- Job: tie the rear ends of a tracked mower's two side rails together.
- Neighbours: the rails are 40 × 40 × 2.5 mm square steel tube, with their inner faces 634 mm apart. The bar's centre line is 20 mm ahead of their rear ends. A sheet-metal control box lies across rails and bar, so the three tops must be level.
- Load: when the tracks turn against each other, one rail is pushed forward and the other back. The bar's share is 500 N of fore-and-aft shear.
- Outdoors, in rain and wet grass.
- 300 a year.

The bar has to fill a 634 mm gap and keep the rails from shifting past each other. The shear bends it into an S, with the largest moment at its ends: 500 N × 317 mm = 159 N m.

I use the rails' own tube, 40 × 40 × 2.5 mm in S235. Its section modulus is about 4,200 mm³, so the stress is 38 MPa, low enough for welded ends. The same section also brings the tops level without packing, and the shop stocks one tube fewer.

Both ends are sawn square at 634 mm and butt against the inner faces of the rails, where they are welded all round. With corners of 4 mm radius those faces are flat over 32 mm only, so along the bar's top and bottom the weld fills the groove at the rail's rounded corner. On top it is ground flush, so that the box lies flat. No holes are needed, because the box is bolted to the rails. Powder coat goes on after welding.

The model, in build123d:

```python
"""Rear bar."""

from math import radians, tan
from build123d import *

TUBE, TUBE_WALL, TUBE_R = 40, 2.5, 4
RAIL_X = 337
CUT, KEEP = Mode.SUBTRACT, Mode.INTERSECT


def outline(corners):
    """A polygon of (x, y) or (x, y, corner radius)."""
    with BuildSketch() as sketch:
        with BuildLine():
            Polyline([c[:2] for c in corners], close=True)
        make_face()
        for x, y, radius in (c for c in corners if len(c) == 3):
            fillet(sketch.vertices().sort_by_distance((x, y, 0))[0], radius)
    face = sketch.face()
    return face if face.normal_at().Z > 0 else -face


def tube(size=TUBE, wall=TUBE_WALL):
    with BuildSketch() as sketch:
        RectangleRounded(size, size, TUBE_R)
        RectangleRounded(size - 2 * wall, size - 2 * wall, TUBE_R - wall, mode=CUT)
    return sketch.face()


SIDE = Plane.YZ


def mitred_tube(length, start=0, end=0):
    """Frame tube along x from 0; each cut passes through the axis and is turned about z."""
    a, b = (TUBE * tan(radians(v)) for v in (start, end))
    extrude(SIDE.offset(-3 * TUBE) * tube(), length + 6 * TUBE, (1, 0, 0))
    extrude(outline([(-a, -TUBE), (length - b, -TUBE), (length + b, TUBE), (a, TUBE)]), TUBE, both=True, mode=KEEP)


REAR_BAR_L = 2 * RAIL_X - TUBE

with BuildPart() as bar:
    mitred_tube(REAR_BAR_L)

result = bar.part
```
